- A plastic hose carrier can rub along the side of a robot's forearm. This part takes the wear, so that the sealed side cover under it lasts.
- Datum: the rearmost screw of the five that it shares with the cover. X runs forward, Z up.
- M4 screws: (0, 0), (90, -10), (170, -29.5), (170, 72), (90, 90). They also clamp the cover's gasket.
- The cover's lower and upper edges lie at Z -5 and 102 at X 0, at -15 and 95 at X 90, and at -35 and 77 at X 170.
- The carrier may touch anywhere between X 0 and X 170, edges included.
- Light rubbing only; oil mist. Weight counts, as it rides on the forearm.
- 100 a year, exchanged in service.

Since it rides on the forearm and is thrown away when worn, the plate is plain 2 mm aluminium sheet, laser-cut, tumbled and powder coated black. It has no bends, so a spare is only a cutting file.

It is 186 mm long and 141 mm high over all, and reaches 8 mm past the first and last screws. Its long edges follow the tapering cover. The lower one lies 1.5 to 7 mm outside it, and the upper one 2 to 4.5 mm, so the carrier slides on the plate and not on the cover's edge. A rear end 6 mm lower would save 3 g, but from X 0 to about X 75 it would stop up to 4 mm short of the cover's upper edge, and the carrier could rub there.

Five 4.5 mm holes take the cover's own screws, so no new holes pierce the sealed cover. The upper rear corner has no screw near it and relies on the sheet's stiffness. All corners have an 8 mm radius, so that no point catches a carrier link.

CAD program (FreeCAD, mm):

```python
"""Wear plate, lying flat, with the face toward the cover at z = 0. The brief's datum is at (470, 15.5) here, and its Z is y."""

import math
import FreeCAD as App
import Part
from FreeCAD import Vector

Z = Vector(0, 0, 1)


def outline(corners):
    """A face through corners (u, v, radius), counter-clockwise."""
    points, runs = [Vector(c[0], c[1], 0) for c in corners], []
    for k, corner in enumerate(points):
        a = (corner - points[k - 1]).normalize()
        b = (points[(k + 1) % len(points)] - corner).normalize()
        turn = math.atan2(a.cross(b).z, a.dot(b))
        out, left = (a + b).normalize().cross(Z), math.copysign(1, turn)
        r = corners[k][2]
        leg = r * abs(math.tan(turn / 2))
        runs.append([corner - a * leg, corner - out * (left * r * (1 / math.cos(turn / 2) - 1)), corner + b * leg])
    edges = []
    for run, following in zip(runs, runs[1:] + runs[:1]):
        edges.append(Part.Arc(*run).toShape())
        edges.append(Part.LineSegment(run[-1], following[0]).toShape())
    return Part.Face(Part.Wire(edges))


THIN_SHEET = 2
COVER_SPOTS = [(341, 20), (345, 92), (440, 112.5), (560, 105.5), (640, 87.5), (720, 69.5), (800, 51), (846.5, 0), (800, -51.5), (720, -34), (640, -14), (560, 5.5), (470, 15.5), (372, -16.5)]
WEAR_PLATE = [(462, 8, 8), (562, -3, 8), (648, -23, 8), (648, 95, 8), (535, 120, 8), (462, 120, 8)]  # its long edges lie outside the cover's
WEAR_SPOTS = [p for p in COVER_SPOTS if 462 < p[0] < 648]


def pierced(shape, spots, d, thick=10):
    holes = [Part.makeCylinder(d / 2, thick, Vector(x, y, 0)) for x, y in spots]
    return shape.cut(holes)


plate = outline(WEAR_PLATE).extrude(Vector(0, 0, THIN_SHEET))
plate = pierced(plate, WEAR_SPOTS, 4.5)

result = plate
Part.show(result)
```
